We need the long cross-member for the base of a switchgear cabinet, one at the front and one at the back. Measure from the floor, the cabinet's middle and the beam's outer face.

- A 15 mm floor plate, 1,622 mm wide, lies on top with its underside 100 mm up. Its edge lies 21 mm behind the front beam's outer face, and flush with the rear one's.
- Skids 100 mm high butt against the beam's inner side. The nearest stand 450 to 500 mm either side of the middle.
- A fork truck lifts the cabinet through both beams, with tines 150 x 50 mm set evenly about the middle. I estimate the cabinet at 1,500 kg.
- A 2 mm plinth cover fixes to the front with M8 screws, 443 mm either side of the middle and 58 mm up.

Total width may reach 1,626 mm. It stands indoors. We build 200 beams a year.

The beam has to carry the floor plate and let the forks through, so I use rolled channel, 100 x 50 x 6 mm, sawn to 1,622 mm. Its back faces outward as a flat seat for the plinth cover. At the front the plate starts 21 mm in, and the 50 mm flange still gives it a 29 mm seat.

Two openings of 200 x 70 mm stand 280 mm from the middle. They leave a tine 25 mm at each side and 20 mm in height, and stay 70 mm clear of the skids. Each opening's top edge lifts about 1,500 x 9.81 / 4 = 3.7 kN. Above it remain 15 mm of steel, flange included, with the floor plate welded on. The corners have 18 mm radii.

The openings are milled after the base is welded, so front and back line up. The cover's M8 threads go straight into the 6 mm web, which gives almost five turns.

The model, in CadQuery:

```python
"""System base beam."""

import cadquery as cq

WIDTH_A = 1626
SKIN = 2
SKID_H = 100
SKID_W = 50
SKID_T = 6
FORK_AT, FORK_W, FORK_H, FORK_R = 280, 200, 70, 18  # a cabinet is lifted only by forks under its base
PLINTH_SCREW_IN, PLINTH_SCREW_Z = 370, 58


def skid_channel(length):
    """Rolled channel along x, its back on z = 0 and its lower flange on y = 0."""
    return (
        cq.Workplane("YZ")
        .polyline([
            (0, 0),
            (SKID_H, 0),
            (SKID_H, SKID_W),
            (SKID_H - SKID_T, SKID_W),
            (SKID_H - SKID_T, SKID_T),
            (SKID_T, SKID_T),
            (SKID_T, SKID_W),
            (0, SKID_W),
        ])
        .close()
        .extrude(length / 2, both=True)
    )


def plinth_screws(width):
    return [(s * (width / 2 - PLINTH_SCREW_IN), PLINTH_SCREW_Z) for s in (-1, 1)]


width = WIDTH_A

windows = (
    cq.Workplane("XY")
    .pushPoints([(s * FORK_AT, SKID_H / 2) for s in (-1, 1)])
    .rect(FORK_W, FORK_H)
    .extrude(SKID_T)
    .edges("|Z")
    .fillet(FORK_R)
)
holes = cq.Workplane("XY").pushPoints(plinth_screws(width)).circle(8 / 2).extrude(SKID_T)

beam = skid_channel(width - 2 * SKIN).cut(windows).cut(holes)

result = beam
```
